Housing of an air gripper whose fingers slide along X; 5,000 a year. Datum: centre of the top face, Z down, mm.
- Robot plate: M5 screws at X ±22.5, Y ±21, 10 deep; M5 through bolts at X ±20, Y 0; 23 h7 spigot, shorter than 1.5; 3 mm dowels at Y ±21.
- Rear bracket: M5 at X ±14, Z 10. Front fittings: M5 at X ±13, Z 10.
- Two 16 mm pistons at Y ±12.5, Z 26, moving oppositely; seals stay within X ±8.5. Air to 0.6 MPa.
- Cylinder covers, plates and 17 mm internal rings: X 17.8 to 28.8.
- 8 mm racks at Y ±11.3, Z 9; bushes 10 x 6 from X 20, then 11 mm wipers; 72 N on each bush.
- Pinion, 20 diameter, Z 4.5 to 13.5; axle foot 6.04, down to Z 18.5; cover 22.95 at Z 2.7 under a 23 mm ring.
- Switch dovetails 5.4/6.4 x 4.8, both sides, Z 20.5 and 31.5.
- Two 2 mm balls, pressed in from the top at X ±13, Y -19.2, seal the air risers.
- Fingers close to X ±34.

Four switch grooves run the full length, so I extrude the section in aluminium 6063-T6 and saw it to 60 mm, which leaves 4 mm to each finger. A channel along the underside saves about 11 g.

The cylinders are bored straight into the body and hard anodised against wear, 25 µm thick; half of the coat grows outward, so it closes each hole by 25 µm. At 55 mm wide, the wall between groove and cylinder is thinnest at the 18 mm undercuts, about 1.5 mm; the hoop stress is 0.6 x 9 / 1.5 = 3.6 MPa. The undercuts keep a seal off the edges of the air holes as it is fitted.

The pistons move oppositely, so each port feeds one end of the near cylinder and the other end of the far one. Two slanted 2.5 mm crossings do this, their axes 4.4 mm apart in height where they pass. Each is drilled from both sides through the bore mouths, starting on flat-ended niches, and needs no plug.

The 23 mm recess takes the robot's spigot, the ring and the pinion's cover in one bore.

CAD program (CadQuery, mm):

```python
"""Body. Origin: the middle of the top face. Z points up here, so the brief's depths are negative; the front is -Y."""

from math import copysign, radians, tan
import cadquery as cq

RACK_Y, RACK_DROP = 11.3, 9
ROD_Y, ROD_DROP = 12.5, 26
EDGE = 0.2  # broken edges
LEAD = 0.3  # lead-in chamfers
SEAL_LEAD_ANGLE = 30  # lead-ins that a seal passes
DRILL_POINT = 140
END_PLAY = 0.1  # in each stack that a ring or clip closes, so that it always enters its groove
BODY_L, BODY_W, BODY_H = 60, 55, 39
BODY_TOP_R, BODY_FOOT_R = 1, 0.5
SWITCH_PITCH, SWITCH_MOUTH, SWITCH_FLOOR, SWITCH_DEPTH, SWITCH_R = 11, 5.4, 6.4, 4.8, 0.4  # dovetails for D-Y59 auto switches
CHANNEL_W, CHANNEL_ANGLE = 28, 30  # along the underside, below the cylinders
CHANNEL_DEPTH = 3
M5 = 5
M5_DRILL = 4.2
M5_SINK = 5.7
TOP_PITCH_X, TOP_PITCH_Y, TOP_TAP, TOP_DRILL = 45, 42, 11.2, 13.5  # takes 10 mm of screw
SIDE_PITCH, SIDE_DROP, SIDE_TAP, SIDE_DRILL = 28, 10, 8.2, 9.8  # takes 7 mm of screw
PORT_PITCH, PORT_DROP, PORT_TAP, PORT_DRILL = 26, 10, 6, 9
PORT_FACE_D, PORT_FACE_DEPTH = 7.5, 0.2  # seat for the gasket of an M5 fitting
BOLT_PITCH, BOLT_D = 40, 5.5  # ISO 273 clearance for M5
DOWEL_PITCH, DOWEL_D, DOWEL_DEPTH, DOWEL_SLOT = 42, 3.04, 3.5, 4  # 3 H9 once anodised: a slip fit for 3 mm of an ISO 2338 3 m6 dowel
RECESS_D = 23.05  # 23 H9 once anodised: centres on a 23 h7 spigot
RISER_Y = -19.2
PLUG_SEAT_D = 1.95
PLUG_SEAT_DEPTH = 1.8
RISER_D, RISER_DEPTH = 1.7, 24  # from each port down into the near cylinder
CROSS_D, CROSS_ANGLE, CROSS_RISE, CROSS_REACH = 2.5, 16, 2.2, 12  # each near chamber to the opposite far one
CROSS_PAST = 0.2  # a crossing is two short drillings, one from each cylinder, that run so far past the middle
NICHE_D, NICHE_X, NICHE_SHIFT, NICHE_L = 15, 10.4, 3.55, 13  # tapered niches, on whose flat ends the drillings start; they run out before the cover's O-ring
BUSH_D = 10
BUSH_L = 6
BORE_D = 16
RELIEF_D, RELIEF_ANGLE = 18, 14  # a ramped undercut at each riser: the piston seal, 16.55 as fitted, passes the air holes free
MOUTH_D = 17  # piston seal and cover O-ring pass it and the ring's groove without touching
SEAT_X = 25.2  # foot of the cone that leads both into the bore and stops the rod cover
END_RING_LAND = 1.2
END_GROOVE_D = 17.8
END_GROOVE_W = 1.1
RACK_MOUTH_D = 11  # H8, an open seat: the wiper is pressed in over the rack
RACK_BORE_D, RACK_SEAT_DEPTH = 8.5, 10
PINION_W = 6
PINION_HUB_L = 0.5
PINION_BORE = 6
TOOTH_LEAD = 1
AXLE_SEAT_L = 5
POCKET_D = 21
C_RING_DROP, C_RING_T, C_GROOVE_D, C_GROOVE_W = 1.5, 1.2, 24.1, 1.3  # DIN 472 groove for a 23 mm bore
LID_T = 1.3
END_X = BODY_L / 2
RELIEF_X = PORT_PITCH / 2
RACK_BUSH_X = END_X - RACK_SEAT_DEPTH
RACK_SEAL_X = RACK_BUSH_X + BUSH_L
SEAL_SLOPE = 1 / tan(radians(SEAL_LEAD_ANGLE))
RELIEF_SLOPE = 1 / tan(radians(RELIEF_ANGLE))
PINION_TOP = PINION_HUB_L + TOOTH_LEAD + PINION_W
POCKET_DEPTH = RACK_DROP - PINION_W / 2 + PINION_TOP
LID_DROP = C_RING_DROP + C_RING_T
RECESS_DEPTH = LID_DROP + LID_T + END_PLAY
TOP_THREADS = [(i * TOP_PITCH_X / 2, j * TOP_PITCH_Y / 2, 0) for i, j in ((-1, -1), (1, -1), (1, 1), (-1, 1))]
BOLT_HOLES = [(i * BOLT_PITCH / 2, 0, 0) for i in (-1, 1)]
RISERS = [(i * PORT_PITCH / 2, RISER_Y, 0) for i in (-1, 1)]
PORTS = [(i * PORT_PITCH / 2, -BODY_W / 2, -PORT_DROP) for i in (-1, 1)]
SIDE_THREADS = [(i * SIDE_PITCH / 2, BODY_W / 2, -SIDE_DROP) for i in (-1, 1)]
DOWEL_HOLE_AT, DOWEL_SLOT_AT = (0, DOWEL_PITCH / 2, 0), (0, -DOWEL_PITCH / 2, 0)
CHAMBERS = [(end, y, copysign(CROSS_RISE, end * y)) for end in (-1, 1) for y in (-ROD_Y, ROD_Y)]  # end of the body, cylinder, height of its crossing
CROSSINGS = [
    ((0, 0, rise - ROD_DROP), cq.Vector(end, 0, 0) + cq.Vector(0, y, -rise).normalized() * tan(radians(CROSS_ANGLE)))
    for end, y, rise in CHAMBERS]
NICHES = {
    side: [
        cq.Vector(end * NICHE_X, y, -ROD_DROP) + cq.Vector(0, -y, rise).normalized() * NICHE_SHIFT
        for end, y, rise in CHAMBERS if end == side]
    for side in (-1, 1)}


def revolved(steps):
    """The solid of revolution about Z, through corners given as (diameter, place along the axis)."""
    return (
        cq.Workplane("XZ")
        .polyline([(d / 2, at) for d, at in steps])
        .close()
        .revolve(360, (0, 0), (0, 1))
        .val()
    )


def point_length(d):
    """The height of a drill's point."""
    return d / 2 / tan(radians(DRILL_POINT / 2))


def mouth(d, edge, at=0):
    """The chamfered mouth of a hole that runs in from the place given."""
    return [(0, at), (d + 2 * edge, at), (d, at + edge)]


def through_hole(d, edge, length):
    return [*mouth(d, edge), (d, length - edge), (d + 2 * edge, length), (0, length)]


def tapped_hole(tap, drill, at=0):
    return [*mouth(M5, (M5_SINK - M5) / 2, at), (M5, tap), (M5_DRILL, tap), (M5_DRILL, drill), (0, drill + point_length(M5_DRILL))]


def both_ends(steps):
    """A bore through the body, from the steps of one end."""
    steps = [*steps, (0, END_X)]
    return [(d, -at) for d, at in reversed(steps)] + steps


def bar(corners):
    """A prism as long as the body, from its corners across and up."""
    return cq.Workplane("YZ", origin=(-END_X, 0, 0)).polyline(corners).close().extrude(BODY_L)


def extruded_body():
    """The body's extruded profile."""
    body = bar([(-BODY_W / 2, -BODY_H), (BODY_W / 2, -BODY_H), (BODY_W / 2, 0), (-BODY_W / 2, 0)])
    for side in (-1, 1):  # the back has the same two grooves as the front
        for level in (-ROD_DROP - SWITCH_PITCH / 2, -ROD_DROP + SWITCH_PITCH / 2):
            face, floor = side * BODY_W / 2, side * (BODY_W / 2 - SWITCH_DEPTH)
            body = body.cut(bar([
                (face, level - SWITCH_MOUTH / 2), (face, level + SWITCH_MOUTH / 2),
                (floor, level + SWITCH_FLOOR / 2), (floor, level - SWITCH_FLOOR / 2)]))
    channel_top = CHANNEL_W / 2 - CHANNEL_DEPTH / tan(radians(CHANNEL_ANGLE))
    body = body.cut(bar([
        (-CHANNEL_W / 2, -BODY_H), (CHANNEL_W / 2, -BODY_H),
        (channel_top, -BODY_H + CHANNEL_DEPTH), (-channel_top, -BODY_H + CHANNEL_DEPTH)]))
    body = body.edges("|X").filter(lambda e: -BODY_H + 1 < e.Center().z < -1).fillet(SWITCH_R)
    body = body.edges("|X and >Z").fillet(BODY_TOP_R)
    return body.edges("|X and <Z").fillet(BODY_FOOT_R)


groove_x, ramp = END_X - END_RING_LAND, (RELIEF_D - BORE_D) / 2 * RELIEF_SLOPE
cylinder = both_ends([
    (BORE_D, RELIEF_X - ramp), (RELIEF_D, RELIEF_X), (BORE_D, RELIEF_X + ramp),
    (BORE_D, SEAT_X), (MOUTH_D, SEAT_X + (MOUTH_D - BORE_D) / 2 * SEAL_SLOPE),
    (MOUTH_D, groove_x - END_GROOVE_W), (END_GROOVE_D, groove_x - END_GROOVE_W), (END_GROOVE_D, groove_x), (MOUTH_D, groove_x),
    (MOUTH_D, END_X - LEAD), (MOUTH_D + 2 * LEAD, END_X)])
niche = [(0, 0), (NICHE_D, 0), (NICHE_D - 2 * NICHE_L / RELIEF_SLOPE, NICHE_L), (0, NICHE_L)]
rack_guide = both_ends([
    (RACK_BORE_D, RACK_BUSH_X), (BUSH_D, RACK_BUSH_X), (BUSH_D, RACK_SEAL_X - LEAD), (BUSH_D + 2 * LEAD, RACK_SEAL_X),
    (RACK_MOUTH_D, RACK_SEAL_X), (RACK_MOUTH_D, END_X - LEAD), (RACK_MOUTH_D + 2 * LEAD, END_X)])
pinion_pocket = [
    *mouth(RECESS_D, LEAD), (RECESS_D, C_RING_DROP), (C_GROOVE_D, C_RING_DROP), (C_GROOVE_D, C_RING_DROP + C_GROOVE_W),
    (RECESS_D, C_RING_DROP + C_GROOVE_W), (RECESS_D, RECESS_DEPTH), (POCKET_D, RECESS_DEPTH), (POCKET_D, POCKET_DEPTH), (0, POCKET_DEPTH)]
axle_seat = [*mouth(PINION_BORE, LEAD, POCKET_DEPTH), (PINION_BORE, POCKET_DEPTH + AXLE_SEAT_L), (0, POCKET_DEPTH + AXLE_SEAT_L)]
riser = [
    *mouth(PLUG_SEAT_D, EDGE), (PLUG_SEAT_D, PLUG_SEAT_DEPTH), (RISER_D, PLUG_SEAT_DEPTH + point_length(PLUG_SEAT_D - RISER_D)),
    (RISER_D, RISER_DEPTH), (0, RISER_DEPTH + point_length(RISER_D))]
cross_drilling = [(0, CROSS_REACH), (CROSS_D, CROSS_REACH), (CROSS_D, -CROSS_PAST), (0, -CROSS_PAST - point_length(CROSS_D))]
port_face = [(0, 0), (PORT_FACE_D, 0), (PORT_FACE_D, PORT_FACE_DEPTH), (0, PORT_FACE_DEPTH)]
along, down, back, front = (1, 0, 0), (0, 0, -1), (0, 1, 0), (0, -1, 0)
holes = [
    (cylinder, along, [(0, y, -ROD_DROP) for y in (-ROD_Y, ROD_Y)]),
    *[(niche, (side, 0, 0), places) for side, places in NICHES.items()],
    (rack_guide, along, [(0, y, -RACK_DROP) for y in (-RACK_Y, RACK_Y)]),
    (pinion_pocket, down, [(0, 0, 0)]),
    (axle_seat, down, [(0, 0, 0)]),
    (tapped_hole(TOP_TAP, TOP_DRILL), down, TOP_THREADS),
    (through_hole(BOLT_D, LEAD, BODY_H - CHANNEL_DEPTH), down, BOLT_HOLES),
    (riser, down, RISERS),
    (port_face, back, PORTS),
    (tapped_hole(PORT_TAP, PORT_DRILL, PORT_FACE_DEPTH), back, PORTS),
    (tapped_hole(SIDE_TAP, SIDE_DRILL), front, SIDE_THREADS),
    *[(cross_drilling, way, [place]) for place, way in CROSSINGS]]

body = extruded_body().faces("|X").edges().chamfer(EDGE)
body = body.cut(cq.Workplane("XY", origin=DOWEL_HOLE_AT).circle(DOWEL_D / 2).extrude(-DOWEL_DEPTH))
body = body.cut(cq.Workplane("XY", origin=DOWEL_SLOT_AT).slot2D(DOWEL_SLOT, DOWEL_D, 90).extrude(-DOWEL_DEPTH))
body = body.faces(">Z").edges().filter(lambda e: e.Length() < BODY_W / 2).chamfer(EDGE)  # the dowel holes' mouths
for steps, way, places in holes:
    tool = revolved(steps)
    for place in places:
        body = body.cut(tool.moved(cq.Plane(place, normal=way).location))

result = body
```
